- A magnetically steered catheter bends between its stiff magnetic lengths. This part is the bend: it lets one length turn against the next and brings it back in line when the field is off.
- Datum: the centre of the rear neighbour's end dome. The front neighbour's dome is centred 9 mm ahead on the same axis. Both domes have R 1, on silicone rods 2 mm across.
- Motion: 90° of bend each way and 180° of twist, held slowly.
- Bending stiffness: at most 8 µN m/rad, because the field gives little torque.
- Pull: 2 N without parting.
- It passes through airways of 4 mm bore and must not catch on a fork.
- Dry, room temperature. 90 a year.

A hinge with a separate spring would add friction and small pieces inside 2 mm. A solid length of rubber does both jobs. It is silicone of Shore 00-30, injected between the two placed neighbours, and it cures onto their domes.

The outside is a plain 2 mm cylinder, flush with both rods, so there is no step to catch. About 8 mm of it flexes. With a modulus of 69 kPa, the stiffness is 0.069 × 0.785 / 8 = 0.0068 N mm/rad, or 6.8 µN m/rad. A diameter of 2.2 mm would already give 10, since stiffness grows with the fourth power.

At 90° the skin strains by about 20%, and 180° of twist shears it by 40%. Both ends are cups round the domes, with 6.3 mm² of bond each, twice the rod's section. The rubber should therefore tear before the bond; that is estimated at about 4 N, and still to be tested.

CAD program (FreeCAD, mm):

```python
"""Middle joint."""

import math

import FreeCAD as App
import Part
from FreeCAD import Vector

ROD_D = 2
JOINT_L = 9
DOME_R = ROD_D / 2  # the neighbours' end domes; the rubber cures round both, each on twice the rod's section
length = JOINT_L

d = DOME_R * math.sqrt(0.5)
p1 = Vector(DOME_R, 0, 0)
p2 = Vector(length - DOME_R, 0, 0)
p3 = Vector(length, ROD_D / 2, 0)
p4 = Vector(0, ROD_D / 2, 0)

profile = Part.Wire([
    Part.LineSegment(p1, p2).toShape(),
    Part.Arc(p2, Vector(length - d, d, 0), p3).toShape(),
    Part.LineSegment(p3, p4).toShape(),
    Part.Arc(p4, Vector(d, d, 0), p1).toShape(),
])
soft = Part.Face(profile).revolve(Vector(0, 0, 0), Vector(1, 0, 0), 360)

result = soft
Part.show(result)
```
